- Bottom plate of a humanoid robot's torso. It joins the torso's two side plates to the waist drive and turns with them.
- Datum: the waist axis, and the drive's mounting face, z = 0.
- The drive stands above, 104 across. Its pilot, 80 across and 7 long, points down; eight M4 threads lie on 92.
- Side plates: 8 thick, standing on z = 0, centred 78 mm left and right of the axis, from x = -44 to 53. Their lower edges have M4 threads at x = -38, 4 and 46.
- The pelvis lies flat at z = -8 and does not turn.
- Torque: 121 N m at peak. When the robot hangs in a gantry, 40 kg of pelvis and legs pull on the drive.
- 50 a year.

Only 8 mm lie between the drive's face and the pelvis, and the plate turns over it. So it is 7 thick, runs with 1 mm of air, and every screw head must be sunk. An M4 countersunk head takes 2.5 mm and leaves 4.5 under it.

The loads are mild. At peak torque each of the eight drive screws passes 121 / 0.046 / 8 = 330 N. 6061 is strong enough, so I mill the plate from that, with the 80 mm pilot bore as the one close fit.

The outline is a rectangle that reaches 2 mm past the side plates. The drive's 52 mm radius would stick out behind their rear edge, so there the plate bulges to 53 and supports the drive's whole rim. Six screws hold the sides, three along each edge.

CAD program (CadQuery, mm):

```python
"""Torso base."""

import math
import cadquery as cq

LEAD_IN = 0.4
CLEARANCE = {4: 4.5}
SUNK_HEAD = 2.24  # ISO 10642, times the thread
BRACKET = 7

# the waist drive
MOTOR_OD = 90
BEARING = (60, 76)
MOUNT = (92, 4)
MOUNT_SCREWS = 8
OD = MOTOR_OD + 14
NOSE = BEARING[1] + 4

SIDE_Y = (74, 82)
SIDE_X = (-44, 53)
SHELF_SCREW_X = (-38, 46)
SIDE_MIDDLE = sum(SIDE_Y) / 2


def polar(radius, angle):
    return radius * math.cos(math.radians(angle)), radius * math.sin(math.radians(angle))


def countersunk(spots, thread):
    return spots.cskHole(CLEARANCE[thread], SUNK_HEAD * thread, 90)


base_screws = [(x, y) for x in (*SHELF_SCREW_X, 4) for y in (SIDE_MIDDLE, -SIDE_MIDDLE)]

# The left edges run from the corners tangent to a round about the drive
round_r = OD / 2 + 1
end_y = SIDE_Y[1] + 2
touch = math.degrees(math.atan2(end_y, SIDE_X[0]) + math.acos(round_r / math.hypot(SIDE_X[0], end_y)))
touch_x, touch_y = polar(round_r, touch)

plate = (
    cq.Workplane("XY", origin=(0, 0, -BRACKET))
    .moveTo(SIDE_X[0], -end_y)
    .lineTo(SIDE_X[1], -end_y)
    .lineTo(SIDE_X[1], end_y)
    .lineTo(SIDE_X[0], end_y)
    .lineTo(touch_x, touch_y)
    .threePointArc((-round_r, 0), (touch_x, -touch_y))
    .close()
    .moveTo(0, 0)
    .circle(NOSE / 2)
    .extrude(BRACKET)
)

# Lead-in of the pilot bore
plate = plate.faces(">Z").edges(cq.selectors.RadiusNthSelector(0)).chamfer(LEAD_IN)

# Screws from below
underside = plate.faces("<Z").workplane(origin=(0, 0, 0))
plate = countersunk(underside.polarArray(MOUNT[0] / 2, 0, 360, MOUNT_SCREWS), MOUNT[1])
underside = plate.faces("<Z").workplane(origin=(0, 0, 0))
plate = countersunk(underside.pushPoints(base_screws), 4)

result = plate
```
